In a low factory cart, each battery stands in a sheet-steel well, and its leads must leave sideways just under the deck without being crushed when the battery is lifted out. The well's wall has an opening 104 mm wide that reaches 46 mm down from the deck's underside; this part forms the recess behind it, and the deck above is cut open to suit. Taking the wall's outer face as datum, the battery's rim passes 9.5 mm inside it, and unplugged leads need at least 20 mm between that rim and the grommet to turn up onto the deck. The grommet is a bought oval one for a 72 x 22 mm slot in 1.5 mm sheet, with a 2 mm flange, centred 25 mm below the deck's underside. The recess carries only the leads; 60 are needed a year.

The leads need room to turn, so the grommet has to sit well behind the wall. A U of 1.5 mm S235 does this: it is laser cut, bent twice and welded to the well and the deck. The sheet thickness is the one that the grommet grips.

- **Width:** 104 mm inside, so the cheeks continue the edges of the wall's opening.
- **Depth:** 30.5 mm inside. With the rim 9.5 mm inside the wall and 2 mm taken by the grommet's flange, 38 mm remains for the leads, against the 20 mm needed.
- **Height:** 46 mm, the same as the opening.
- **Slot:** 72 x 22 mm in the back, 2 mm off the middle of the height, which puts it 25 mm below the deck.

The top stays open so that the leads can turn up through the deck. The bottom is open too, so the piece needs no third bend and collects no dirt.

The part in CadQuery (millimetres):

```python
"""Lead niche.

Z = 0 is the outer face of the well's wall, and Z points away from the battery.
Y points down in the cart, from the middle of the niche's height.
"""

import cadquery as cq

DECK_T = 2
DECK_Z = 380
UNDER_DECK = DECK_Z - DECK_T
WELL_W = 400
WELL_T = 1.5
WELL_Y = WELL_W / 2 + WELL_T
NICHE_W = 104
NICHE_Y = 232
NICHE_H = 46
NICHE_Z, NICHE_SLOT, NICHE_SLOT_Z = UNDER_DECK - NICHE_H / 2, (72, 22), 353
BEND_R = {1.5: 1.5, 2: 2, 2.5: 2.5, 3: 3}  # inside radius by sheet thickness

depth = NICHE_Y - WELL_Y

inside = (
    cq.Workplane("XY")
    .box(NICHE_W, NICHE_H, depth, centered=(True, True, False))
    .edges("|Y and >Z")
    .fillet(BEND_R[WELL_T])
)
slot = (
    cq.Workplane("XY", origin=(0, NICHE_Z - NICHE_SLOT_Z, depth))
    .slot2D(*NICHE_SLOT)
    .extrude(WELL_T)
)
niche = (
    cq.Workplane("XY")
    .box(NICHE_W + 2 * WELL_T, NICHE_H, depth + WELL_T, centered=(True, True, False))
    .edges("|Y and >Z")
    .fillet(BEND_R[WELL_T] + WELL_T)
    .cut(inside)
    .cut(slot)
)

result = niche
```
